- In a small breaker the handle closes the contacts by pushing on this latch. When a trip lever lets go, it must fold even if someone holds the handle.
- Datum: the contact carrier's shaft, with X, Y and angles (from X toward Y) fixed to the carrier.
- Pivot: 1.5 mm pin at X 5.5, Y 8.3, with 1.4 mm free between the carrier's post and the pin's head.
- Push: a 1.4 mm wire link enters at X 2, Y 7.1 with up to 34 N. Its line passes 1.1 mm from the pivot and turns the latch toward the shaft.
- Catch on the trip lever: radius 9.4, from 94° to a wall at 101°. The lever should free the latch after 5°.
- Carrier's stop: radius 11.7 to 14, from 71° to 76.5°. The freed latch should stop there after folding 70°; at off the link draws it 9° the other way.
- Life 10,000 switchings; 300,000 a year.

A flat lever is enough here, so I blank it from 1.2 mm steel strip. That leaves 0.1 mm each side on the pin. The link's 34 N on 1.4 x 1.2 mm of hole edge is 20 MPa. Wear at the nose and in the holes over 10,000 switchings is to be tested.

- **Holes:** 1.6 mm for the pin and 1.5 mm for the link, each with 0.1 mm of play and about 1.3 mm of rim.
- **Nose:** the thrust makes 34 x 1.1 = 37 Nmm, and the nose bears 6.4 mm from the pivot, so the catch carries only about 6 N. That keeps the trip light.
- **Bite:** the nose's underside lies at radius 9.5 and ends at 99°, overlapping the catch by 5°, or 0.8 mm.
- **Heel:** a 3.9 mm arm on the pivot's other side meets the carrier's stop at 70°.
- **Top edge:** with the latch drawn back 9°, it still passes about 0.2 mm beneath the same stop.

The part in build123d (millimetres):

```python
"""Latch."""

from math import cos, radians, sin
from build123d import *

PLAY = 0.1
LINK_D = 1.4
LATCH_PIVOT, LATCH_EYE = (5.5, 8.3), (2, 7.1)  # the thrust passes 1.1 mm from the pivot: the freed latch folds up to a friction of 0.6
LATCH_T = 1.2
LATCH_PIN = 1.5
CATCH_R = 9.4
CATCH_AT = 94
BITE = 5


def polar(r, angle, about=(0, 0)):
    return about[0] + r * cos(radians(angle)), about[1] + r * sin(radians(angle))


def figure(*corners):
    """A polygon; a third number rounds that corner."""
    with BuildSketch() as sketch:
        Polygon(*[c[:2] for c in corners], align=None)
        for c in corners:
            if c[2:]:
                fillet(sketch.vertices().sort_by_distance((*c[:2], 0))[0], c[2])
    return sketch.sketch


def box(h0, d0, h1, d1, *radius):
    return figure((h0, d0, *radius), (h1, d0, *radius), (h1, d1, *radius), (h0, d1, *radius))


def discs(diameter, *centres):
    with BuildSketch() as sketch:
        with Locations(*centres or [(0, 0)]):
            Circle(diameter / 2)
    return sketch.sketch


def latch_outline():
    nose = figure(polar(CATCH_R + PLAY, CATCH_AT + BITE), polar(CATCH_R + PLAY, 90), (0.2, 7), (5.4, 6.4), (5.4, 10.35), polar(11, 95.5))
    heel = Pos(LATCH_PIVOT) * Rot(0, 0, 52) * box(0, -1.6, 3.9, 0, 0.5)  # stops the freed latch on the carrier
    return nose + heel + discs(4.2, LATCH_PIVOT) + discs(4, LATCH_EYE) - discs(LATCH_PIN + PLAY, LATCH_PIVOT) - discs(LINK_D + PLAY, LATCH_EYE)


sketch = latch_outline()
thickness = LATCH_T

with BuildPart() as part:
    extrude(sketch, thickness, dir=(0, 0, 1))

result = part.part
```
